An actuator raises a scrubber's brush deck, but at work the deck must follow the floor freely. Two of these parts, one each side of the 20 mm actuator rod with 21 mm between them, connect the rod to the lift lever and provide 14 mm of lost motion. Datum is the rod's 10 mm cross pin when lifting. The lever's 10 mm pin is 44 mm ahead of it; a 40 mm guide sleeve on the rod presents its front face 10 mm behind. The chassis is 24 mm above the pins' line. Lifting pulls rearward with about 1,000 N, and a stalled actuator with 2,000 N, shared by the pair. It works in spray; 800 a year.

Lost motion between two pins is simply a slot, so each side is a flat plate with one slot and one hole. I laser-cut it from 5 mm S235, which welds to the guide sleeve; the pair is then zinc plated.

The slot is 10.3 mm wide with its end centres 13.7 mm apart. With the pin's 0.3 mm of play that gives exactly 14 mm of travel. The round hole, also 10.3 mm, is 44 mm from the lifting position.

The plate is 26 mm high, which leaves 11 mm under the chassis. Beside the slot 15.7 × 5 mm of steel remains, and a stall load of 1,000 N per plate stresses it to only 13 MPa. Behind the slot there is 5 mm of metal, and the square rear edge butts against the sleeve, which backs it up. The front corners are rounded to 12 mm.

The part in build123d (millimetres):

```python
"""Float cheek. The actuator's pin lifts at the slot's rear end, the origin. At work it stands in the slot's middle, and the deck floats under its own weight."""

import math
from build123d import *

LUG_T = 5
PIN_PLAY = 0.3
CLEVIS_D = 10
FLOAT_LINK, FLOAT_SLOT, FLOAT_HEEL = 44, 14, 10  # the lost motion between the deck's actuator and its lever


def cos(degrees):
    return math.cos(math.radians(degrees))


def tan(degrees):
    return math.tan(math.radians(degrees))


def corners(points):
    """Each corner of an outline: its place, its radius, and the directions that lead to it and away from it."""
    spots = [Vector(p[0], p[1]) for p in points]
    for k, p in enumerate(points):
        yield spots[k], p[2] if len(p) > 2 else 0, (spots[k] - spots[k - 1]).normalized(), (spots[(k + 1) % len(spots)] - spots[k]).normalized()


def rim(points):
    """A closed wire through corners (x, y) or (x, y, radius)."""
    ends, edges = [], []
    for at, r, a, b in corners(points):
        turn = a.get_angle(b)
        ends.append((at - a * r * tan(turn / 2), at + b * r * tan(turn / 2), r and at + (b - a).normalized() * (r / cos(turn / 2) - r)))
    for k, (start, end, middle) in enumerate(ends):
        if (start - ends[k - 1][1]).length > 1e-5:
            edges.append(Edge.make_line(ends[k - 1][1], start))
        if (end - start).length > 1e-5:
            edges.append(Edge.make_three_point_arc(start, middle, end))
    return Wire(edges)


def sketch(points, plane=Plane.XY):
    return plane * Face(rim(points))


def bores(holes, plane=Plane.XY):
    """Through holes square to a plane: {diameter: spots}."""
    for d, spots in holes.items():
        with Locations(*[plane.location * Pos(*spot) for spot in spots]):
            Hole(d / 2)


def plate(outline, t, holes=None):
    """A flat piece: an outline or a face, extruded from z = 0, with through holes."""
    with BuildPart() as p:
        extrude(sketch(outline) if isinstance(outline, list) else outline, t, dir=(0, 0, 1))
        bores(holes or {})
    return p.part


with BuildPart() as p:
    add(plate([(-FLOAT_HEEL, -13), (FLOAT_LINK + 12, -13, 12), (FLOAT_LINK + 12, 13, 12), (-FLOAT_HEEL, 13)], LUG_T, {CLEVIS_D + PIN_PLAY: [(FLOAT_LINK, 0)]}))
    with BuildSketch(), Locations((FLOAT_SLOT / 2, 0)):
        SlotCenterToCenter(FLOAT_SLOT - PIN_PLAY, CLEVIS_D + PIN_PLAY)
    extrude(amount=LUG_T, mode=Mode.SUBTRACT)

result = p.part
```
